The cap closes the electronics end of a robot joint and comes off for service. People touch it. Heights are from the centre of the housing's rim, on the joint axis.

- The rim is 91 mm across and slopes 15°, highest at 0°.
- Three posts with M3 threads stand at radius 36.5, at 60°, 180° and 300°. Their tops are at +14.1. Each takes an M3 button-head screw with a captive rubber washer, 6 mm across, under its head.
- A foam gasket 2 mm thick and 3 wide lies on the rim, 0.3 in from its edge. It should be squeezed by about a third.
- Wires arch up to +17, out to 34 mm from the axis on the 0° side.
- IP64, knocks, and repeated opening with a hand tool.
- 6,000 a year.

A thin, tough shell made 6,000 times a year is a moulding. PP takes knocks and repeated opening. The wall is 1.7 mm except at the thicker edge, and the sides have 3° of draft.

The posts stop the cap, not the foam. Its three screw seats rest on them, which leaves 1.35 mm for the 2 mm gasket, a squeeze of 32%. A bead round the slanted edge stands outside the housing, by 0.5 mm at the high side and 1 mm at the low side. It hides the gasket in a rebate and leaves a 0.4 mm gap to the rim.

The crown is domed to a 300 mm radius with a 6 mm rounded edge. The screws' notches cut through that edge, and would leave sharp rims where people touch the cap, as would the bead's lower outer edge. All of these are rounded by 0.5 mm, so there is no sharp edge outside. Inside, it is almost 23 mm above the datum at the axis, enough for the wires. Each screw sits in a notch open to the side, which needs no slide in the mould. The rubber washer under its head seals its hole.

The model, in CadQuery:

```python
"""Large cap. Its origin lies on the joint's axis, 37.5 below the centre of the housing's rim."""

import math
import cadquery as cq

M3_CLEAR = 3.4
POST_ANGLES = (60, 180, 300)
SHIELD = 5
BOARD = 1.6
BOARD_POST = 12
PLATE = 1
BOARD_RISE = SHIELD + BOARD_POST
CAP_WALL = 1.7
CAP_GAP, CAP_BEAD, CAP_BEAD_OUT = 0.4, 3, 0.8
CAP_NOTCH = 6.4
CAP_ROUND = 0.5  # of the notches' rims and the bead's lower outer edge, which people touch
GASKET_GAP = 1.35
GASKET_INSET = 0.3


class JointSize:
    """One of three joint sizes. Its origin is where the joint's axis (z, toward the cap) meets the side port's axis (x)."""

    def __init__(self):
        self.barrel = self.r + 0.5
        self.board_z = self.deck + BOARD_RISE
        self.board_top = self.board_z + BOARD
        self.plate_z = self.board_top + self.plate_post
        self.cap_seat = self.plate_z + PLATE + self.cap_post
        slope = math.radians(self.slope)
        self.rim_high = self.rim + self.barrel * math.tan(slope)
        self.rim_low = 2 * self.rim - self.rim_high
        self.rim_plane = cq.Plane(
            origin=(0, 0, self.rim),
            xDir=(math.cos(slope), 0, math.sin(slope)),
            normal=(-math.sin(slope), 0, math.cos(slope)),
        )


class LargeJoint(JointSize):
    r = 45
    rim, slope, top, lean, dome, edge, cap_draft = 37.5, 15, 62, 4, 300, 6, 3
    deck = 13
    post_r, plate_post, cap_post = 36.5, 11, 8


LARGE = LargeJoint()


def around(radius, z=0):
    return cq.Workplane(origin=(0, 0, z)).polarArray(radius, POST_ANGLES[0], 360, len(POST_ANGLES))


def above_rim(j, gap):
    """All the space that lies more than gap above the rim"""
    return cq.Workplane(j.rim_plane).workplane(offset=gap).rect(200, 200).extrude(100)


def cap_crown(j, inset):
    lean = math.radians(j.lean)
    centre = (j.dome * math.sin(lean), 0, j.top - j.dome * math.cos(lean))
    return cq.Workplane("XZ", origin=centre).sphere(j.dome - inset)


def cap_dome(j, inset):
    """The cap's tapered side and domed crown with a notch for each screw, made smaller all round by inset."""
    taper, low = math.tan(math.radians(j.cap_draft)), j.rim_low - 5
    radius, height = j.barrel - 0.2 - inset, j.top + 10 - low
    floor, notch = j.cap_seat + CAP_WALL - inset, CAP_NOTCH + 2 * inset
    side = cq.Solid.makeCone(radius, radius - height * taper, height, pnt=cq.Vector(0, 0, low))
    dome = (
        cq.Workplane(obj=side)
        .intersect(cap_crown(j, inset))
        .faces("%SPHERE")
        .edges()
        .fillet(j.edge - inset)
    )
    notches = around(j.post_r + 6, floor).slot2D(12 + notch, notch).extrude(15, taper=-3)
    return dome.cut(notches)


def notch_rims(cap, j):
    """The edges where the notches meet the cap's outside: each bounds only one of the notches' faces."""
    faces = [f for f in cap.faces().vals() if f.geomType() in ("PLANE", "CONE") and f.Center().z > j.cap_seat]
    edges = [edge for face in faces for edge in face.Edges()]
    return [edge for edge in edges if sum(edge.isSame(other) for other in edges) == 1]


def cap_outside(j):
    bead = cq.Solid.makeCone(
        j.barrel + CAP_BEAD_OUT + 0.4, j.barrel + CAP_BEAD_OUT - 0.4, 40, pnt=cq.Vector(0, 0, j.rim - 20)
    )
    cap = (
        cq.Workplane(obj=bead)
        .cut(above_rim(j, CAP_GAP + CAP_BEAD))
        .faces(">Z")
        .edges()
        .fillet(1)
        .union(cap_dome(j, 0))
        .intersect(above_rim(j, CAP_GAP))
    )
    underside = cap.faces("%PLANE").faces("<Z")
    return cap.newObject([*notch_rims(cap, j), *underside.edges().vals()]).fillet(CAP_ROUND)


def cap_inside(j):
    """The hollow, and the rebate in the bead that holds and hides the gasket"""
    return (
        cq.Workplane(origin=(0, 0, j.rim - 20))
        .circle(j.barrel - GASKET_INSET)
        .extrude(40)
        .cut(above_rim(j, GASKET_GAP))
        .union(cap_dome(j, CAP_WALL))
    )


j = LARGE

screw_holes = around(j.post_r, j.cap_seat).circle(M3_CLEAR / 2).extrude(CAP_WALL)

result = cap_outside(j).cut(cap_inside(j)).cut(screw_holes)
```
